A robot's wrist is kept level by a parallelogram, and this part is its long side. It joins two bought rod ends whose eyes must be 820 mm apart. Each has an M20 × 1.5 thread, right-handed at the elbow and left-handed at the wrist, measures 77 mm from eye to end face, and should grip 27 mm of thread. A 10 mm lock nut goes behind each. At rest the pull is about 1 kN at worst, and it can reverse when the arm brakes. The fitter sets the wrist level with everything assembled. It works in the open, in cardboard dust. One per robot, 300 robots a year.

Opposite threads at the ends mean that turning the rod changes the length by 3 mm a turn, with nothing taken apart. The length follows from the eyes: 820 − 2 × (77 − 27) = 720 mm.

The M20 threads decide the diameter, as push asks for far less. A 22 mm steel bar, pinned over 820 mm, buckles at π² × 210,000 × 11,500 / 820² = 35 kN, far above a reversed load of a kilonewton or two. At 22 mm it also leaves a shoulder behind the M20 threads.

Each end has 44 mm of thread: 27 in the rod end, 10 under the nut and 7 for setting. A 6 mm cross hole, 75 mm from the wrist end and clear of the thread, takes a bar to turn it by. It is turned from bright C45 bar and hard-chromed, as paint would chip where the fitter's tools grip.

The model, in build123d:

```python
"""Levelling rod. Right-handed at the elbow and left-handed at the wrist: a turn tilts the wrist by 0.65 degrees at the least, and by 1.7 with the forearm level."""

import math
from typing import NamedTuple
from build123d import *

FORE_L = 820
O = [(0, 0)]
LEAD = 0.8
CORD = 3
CORD_GROOVE = 4
ROD_END = (54, 16, 13, 77, 34)
ROD_D = 22
ROD_M = 20
ROD_THREAD = 48
ROD_GRIP = 27
ROD_TOMMY = (6, 75)  # cross hole to turn it by: size, place
ROD_L = FORE_L - 2 * (ROD_END[3] - ROD_GRIP)


class Facing(NamedTuple):
    d: float
    level: float
    at: list = O
    open_d: float = 0  # nothing stands inside this
    high: float = 6


class Flat(NamedTuple):
    size: tuple
    level: float
    at: list = O
    high: float = 8


class Bore(NamedTuple):
    d: float
    mouth: float
    floor: float
    at: list = O
    open_d: float = 0
    fit: bool = False  # H7, with a lead-in


class Spigot(NamedTuple):
    d: float
    top: float
    shoulder: float
    outer_d: float
    fit: bool = False
    at: list = O


class Groove(NamedTuple):
    d: float
    level: float  # the flank away from the tool
    width: float
    seat_d: float
    at: list = O


class SealGroove(NamedTuple):
    """In a face, for an O-ring of that bore."""
    bore: float
    mouth: float
    floor: float
    at: list = O

    @property
    def walls(self):
        return self.bore + CORD - CORD_GROOVE, self.bore + CORD + CORD_GROOVE


class Drill(NamedTuple):
    d: float
    mouth: float
    floor: float
    at: list
    sink: float = 0


class Approach(NamedTuple):
    name: str
    plane: Plane
    way: int  # the tool comes from this side of the plane
    cuts: list


def turned(profile, at=O, plane=Plane.XY, mode=Mode.ADD, rounds=()):
    """Revolves a profile of (radius, level) about the plane's normal at each place. rounds: (corner, radius)."""
    with BuildPart(mode=Mode.PRIVATE) as feature:
        with BuildSketch(Plane.XZ) as sketch:
            with BuildLine():
                Polyline(*[p for k, p in enumerate(profile) if p != profile[k - 1]], close=True)
            make_face()
            for k, radius in rounds:
                fillet(sketch.vertices().sort_by_distance((*profile[k], 0))[0], radius)
        revolve(axis=Axis.Z)
    add([plane * Pos(x, y) * feature.part.solid() for x, y in at], mode=mode)


def block(size, z0, z1, at=O, radius=0, plane=Plane.XY, mode=Mode.ADD):
    with BuildSketch(plane.offset(z0), mode=Mode.PRIVATE) as sketch:
        with Locations(*at):
            RectangleRounded(*size, radius) if radius else Rectangle(*size)
    extrude(sketch.sketch, amount=z1 - z0, dir=plane.z_dir, mode=mode)


def machine(*sides):
    """Takes each side's faces, bores, grooves and holes out of the piece."""
    for side in sides:
        w = side.way
        for c in side.cuts:
            lead = LEAD if getattr(c, "fit", False) else 0
            if isinstance(c, Flat):
                block(c.size, c.level, c.level + w * c.high, c.at, 25, side.plane, Mode.SUBTRACT)
                continue
            if isinstance(c, Facing):
                profile = [(0, c.level), (c.d / 2, c.level), (c.d / 2, c.level + w * c.high), (0, c.level + w * c.high)]
            elif isinstance(c, Bore):
                profile = [(0, c.floor), (c.d / 2, c.floor), (c.d / 2, c.mouth - w * lead), (c.d / 2 + lead, c.mouth), (0, c.mouth)]
            elif isinstance(c, Spigot):
                profile = [(c.d / 2 - lead, c.top), (c.d / 2, c.top - w * lead), (c.d / 2, c.shoulder), (c.outer_d / 2, c.shoulder), (c.outer_d / 2, c.top)]
            elif isinstance(c, Groove):
                seat = c.seat_d / 2 + math.copysign(1, c.seat_d - c.d)
                profile = [(c.d / 2, c.level), (seat, c.level), (seat, c.level + w * c.width), (c.d / 2, c.level + w * c.width)]
            elif isinstance(c, SealGroove):
                inner, outer = (d / 2 for d in c.walls)
                profile = [(inner, c.floor), (outer, c.floor), (outer, c.mouth), (inner, c.mouth)]
            elif isinstance(c, Drill):
                rim = max(c.sink, c.d) / 2
                profile = [(0, c.floor), (c.d / 2, c.floor), (c.d / 2, c.mouth - w * (rim - c.d / 2)), (rim, c.mouth), (0, c.mouth)]
            else:
                r, end, core, under = c[0] / 2, c.mouth - w * c.depth, c.core / 2, c.mouth - w * c.deep
                point = [(0, under - w * core * math.tan(math.radians(20))), (core, under), (core, end)]
                profile = ([(0, end)] if getattr(c, "through", False) else point) + [(r, end), (r, c.mouth), (0, c.mouth)]
            turned(profile, c.at, side.plane, Mode.SUBTRACT)


ROD_OUTSIDE = [(ROD_M / 2 - 1.2, 0), (ROD_M / 2, 1.2), (ROD_M / 2, ROD_THREAD), (ROD_D / 2, ROD_THREAD + 1), (ROD_D / 2, ROD_L - ROD_THREAD - 1), (ROD_M / 2, ROD_L - ROD_THREAD), (ROD_M / 2, ROD_L - 1.2), (ROD_M / 2 - 1.2, ROD_L)]
ROD_CUTS = Approach("side", Plane.YZ, 1, [Drill(ROD_TOMMY[0], ROD_D / 2, -ROD_D / 2, [(0, ROD_L - ROD_TOMMY[1])])])

with BuildPart() as rod:
    turned([(0, 0), *ROD_OUTSIDE, (0, ROD_L)])
    machine(ROD_CUTS)

result = rod.part
```
